A breaker's overload trip needs a conductor that turns 100 A into about 3 W beside a bimetal, survives half a cycle of 22 kA, and passes once round a magnet. In mm from the load end and the mounting plate, it starts on a copper strap's top at height 17.5, between x = 29.5 and 38.5, where two 4 mm threaded holes lie at x = 34, 8.5 either side of the middle; it ends on an insulating floor at height 9, held by an M4 screw that comes through the floor from behind at x = 50; the ceiling is at 63.5. The magnet's back fills x = 38.7 to 40.2, the bimetal stands at x = 41.7, both held by 2.5 mm rivets at height 55.7, 3.2 either side; flexible leads take the current off at height 15, and at 23.5 a setting key crosses to an M3 screw in the bimetal, whose end reaches back to x = 41.1. The yearly need is 150,000.

About 3 W at 100 A means 0.3 mΩ. The path up, over and down to the leads is about 100 mm long. In brass of 14 x 1.5 mm it has 0.062 x 0.1 / 21 = 0.30 mΩ cold and about 0.33 mΩ warm, so 3.3 W. Copper of that size would give under 1 W.

The strip rises from the strap, turns under the ceiling at 62.5 mm and comes down between magnet and bimetal. That makes the magnet's one turn and puts the heat against the bimetal. The lap is narrowed to 11 mm to pass between the threaded holes. The foot has a drawn M4 collar for a screw from behind. Both legs have holes for the key; the inner leg's is 3.4 mm wide, to clear the end of the setting screw too.

It is bent in a progressive die with inside radii of one thickness, and silver plated. Half a cycle of 22 kA heats it by an estimated 180 K, but by about 450 K beside the rivet holes, its weak spot.

The part in build123d (millimetres):

```python
"""Heater. A brass loop of 0.33 milliohm that carries the pole's current: it warms the bimetal and is the magnet's one turn."""

from build123d import *

HEATER_SCREW_X = 50
TRIP_FLOOR = 9
SHEET_BOSS = 1.3
STRAP_Y, STRAP_T = 14.5, 3
STRAP_TOP = STRAP_Y + STRAP_T
SHEET = 1.5
HEATER_X, HEATER_W, HEATER_TOP, HEATER_TOES, HEATER_LAP_W = (29.5, 40.2), 14, 62.5, (37.3, 55), 11
RIVET_D, RIVET_Y, RIVET_Z = 2.5, 55.7, 3.2
CALIBRATION_Y = 23.5
KEY_HOLE_D = 2.5
LOW = (Align.CENTER, Align.CENTER, Align.MIN)


def band(points, r, thickness, width):
    """Extrude a bent strip along its middle line."""
    with BuildSketch(mode=Mode.PRIVATE) as section:
        with BuildLine():
            FilletPolyline(*points, radius=r)
        trace(line_width=thickness)
    extrude(section.sketch, width / 2, both=True)


def collar(place, d, thickness, height):
    """Draw a collar out of a sheet, whose middle is at this place, and tap it."""
    with Locations(place):
        Cylinder((d + thickness) / 2, thickness / 2 + height, align=LOW)
        Cylinder(d / 2, thickness + 2 * height, mode=Mode.SUBTRACT)


def cross_holes(x, d):
    """Holes through a sheet of the trip unit: two for the rivets, and one for the calibration screw or its key."""
    with Locations(*[(x, RIVET_Y, side * RIVET_Z) for side in (-1, 1)]):
        Cylinder(RIVET_D / 2 + 0.05, 2 * SHEET, rotation=(0, 90, 0), mode=Mode.SUBTRACT)
    with Locations((x, CALIBRATION_Y)):
        Cylinder(d / 2, 2 * SHEET, rotation=(0, 90, 0), mode=Mode.SUBTRACT)


outer, inner, lap, top, foot = (v + SHEET / 2 for v in (*HEATER_X, STRAP_TOP, HEATER_TOP - SHEET, TRIP_FLOOR))
with BuildPart() as heater:
    band([(HEATER_TOES[0], lap), (outer, lap), (outer, top), (inner, top), (inner, foot), (HEATER_TOES[1], foot)], 1.5 * SHEET, SHEET, HEATER_W)
    with Locations(*[(HEATER_X[0] + 2 * SHEET + 0.5, lap, side * HEATER_W / 2) for side in (-1, 1)]):  # the lap lies between the strap's screws
        Box(5, SHEET, HEATER_W - HEATER_LAP_W, align=(Align.MIN, Align.CENTER, Align.CENTER), mode=Mode.SUBTRACT)
    with Locations((outer, CALIBRATION_Y)):
        Cylinder(KEY_HOLE_D / 2, SHEET, rotation=(0, 90, 0), mode=Mode.SUBTRACT)
    cross_holes(inner, 3.4)
    collar(Pos(HEATER_SCREW_X, foot) * Rot(-90, 0, 0), 4, SHEET, SHEET_BOSS)

result = heater.part
```
